- Ties the tops of a robot's two mast rails together and carries its screen head.
- Datum: the rails' centre plane, fore and aft, at a height called 0.
- Rails: flat inner faces 26 mm wide, each leaning inward 1.35 degrees; 34.6 mm apart at height 0 and 30.6 mm at height 85. Each has 5.5 mm holes on its centre line at heights 19.5 and 64.5, reached from outside.
- Head plate: a flat sheet 20.5 mm ahead of the datum, with 4.5 mm holes 8 mm either side of the middle at heights 8 and 77.
- Rear mast cover: hangs from one point on the centre line, 9.5 mm behind the datum, at height 10.
- Loads: 30 N backward at height 251, or 150 N downward 27 mm behind the datum.
- 30 a year, indoors.

The block must close a slightly tapered gap and offer true faces to the rails and the head. I mill it from solid 6061 in two holdings on a five-axis machine. Its sides follow the rails' 1.35 degrees, so the screws clamp flat faces and don't bend the rails.

It is 85 mm high, which keeps the M5 threads in each side 45 mm apart and the head plate's M4 threads 69 mm apart. The 150 N load governs the head plate's screws: 150 N x 47.5 mm = 7.1 N m about the front face. Levering about the block's top edge, the two lower screws share 7.1 N m / 77 mm = 93 N.

It is 30 mm deep, from the head plate to the rear cover's hanging point, where a single M4 thread takes the cover. The M5 threads are 12 mm deep; opposite holes almost meet at the upper pair, so they can't go deeper.

The part in FreeCAD (millimetres):

```python
"""Head block."""

import math
import FreeCAD as App
import Part
from FreeCAD import Vector

FRONT = Vector(0, -1, 0)
BACK = Vector(0, 1, 0)
LEFT = Vector(1, 0, 0)
SIDES = (1, -1)
PITCH = {2.5: 0.45, 3: 0.5, 4: 0.7, 5: 0.8, 6: 1, 8: 1.25}
TAP_DRILL = {3: 2.5, 4: 3.3, 5: 4.2, 6: 5, 8: 6.8}


def mirrored(*points):
    """The points on the left, then on the right."""
    return [(side * p[0], *p[1:]) for side in SIDES for p in points]


RAIL_W = 15
RAIL_LEAN = 1.35
RAIL_FOOT_X = 49
RAIL_FOOT_Z = 124
BLOCK_BOLTS = (1046, 1091)
HEAD_SEAM = -20.5
BLOCK_Z, BLOCK_H, BLOCK_D = 1150, 85, 30
BLOCK_SCREWS = mirrored((8, 8), (8, 77))  # above the block's foot
TONGUE_Z = 10


def rail_x(z):
    """The middle of a mast rail at that height."""
    return RAIL_FOOT_X - (z - RAIL_FOOT_Z) * math.tan(math.radians(RAIL_LEAN))


def rail_gap(z):
    """Half the room between the rails at that height."""
    return rail_x(z) - RAIL_W / 2 / math.cos(math.radians(RAIL_LEAN))


def at(point, out):
    """The place of a screw or a hole: on a face at that point, with z out of the face."""
    return App.Placement(Vector(*point), App.Rotation(Vector(0, 0, 1), out))


RAIL_PLACES = [
    App.Placement(Vector(0, 0, 0), App.Rotation(Vector(0, 0, 1), turn))
    * App.Placement(Vector(RAIL_FOOT_X, 0, RAIL_FOOT_Z), App.Rotation(Vector(0, 1, 0), -RAIL_LEAN))
    for turn in (0, 180)
]
BLOCK_TAPS = [*[(at((x, HEAD_SEAM, z), FRONT), 4, 10) for x, z in BLOCK_SCREWS], (at((0, HEAD_SEAM + BLOCK_D, TONGUE_Z), BACK), 4, 10)]
BLOCK_RAIL_TAPS = [
    (App.Placement(Vector(0, 0, -BLOCK_Z), App.Rotation()) * rail * at((-RAIL_W / 2, 0, z), LEFT), 5, 12)
    for rail in RAIL_PLACES
    for z in BLOCK_BOLTS
]


def drilled_depth(thread, depth):
    """A blind hole goes three pitches deeper than its thread."""
    return depth + 3 * PITCH[thread]


def blind_hole(d, depth):
    """A drilled hole with its point, down from the origin."""
    tip = d / 2 / math.tan(math.radians(59))
    drill = Part.makeCylinder(d / 2, depth, Vector(0, 0, -depth))
    return drill.fuse(Part.makeCone(0, d / 2, tip, Vector(0, 0, -depth - tip)))


def tapped_holes(shape, taps):
    """Cuts the listed tapped holes."""
    for place, thread, depth in taps:
        hole = Part.makeCylinder(thread / 2, depth, Vector(0, 0, -depth))
        hole = hole.fuse(blind_hole(TAP_DRILL[thread], drilled_depth(thread, depth))).removeSplitter()
        shape = shape.cut(hole.transformed(place.toMatrix()))
    return shape


def between_rails(low, high):
    """The wedge between the rails' inner faces, from height low to high; it stands on the x axis."""
    points = [
        Vector(-rail_gap(low), 0, 0),
        Vector(rail_gap(low), 0, 0),
        Vector(rail_gap(high), 0, high - low),
        Vector(-rail_gap(high), 0, high - low),
    ]
    return Part.Face(Part.makePolygon(points + points[:1]))


wedge = between_rails(BLOCK_Z, BLOCK_Z + BLOCK_H).translated(Vector(0, HEAD_SEAM, 0))
block = wedge.extrude(Vector(0, BLOCK_D, 0))
block = block.makeFillet(1, [e for e in block.Edges if e.BoundBox.YLength > BLOCK_D / 2])
block = tapped_holes(block, BLOCK_TAPS + BLOCK_RAIL_TAPS)

result = block.removeSplitter()
Part.show(result)
```
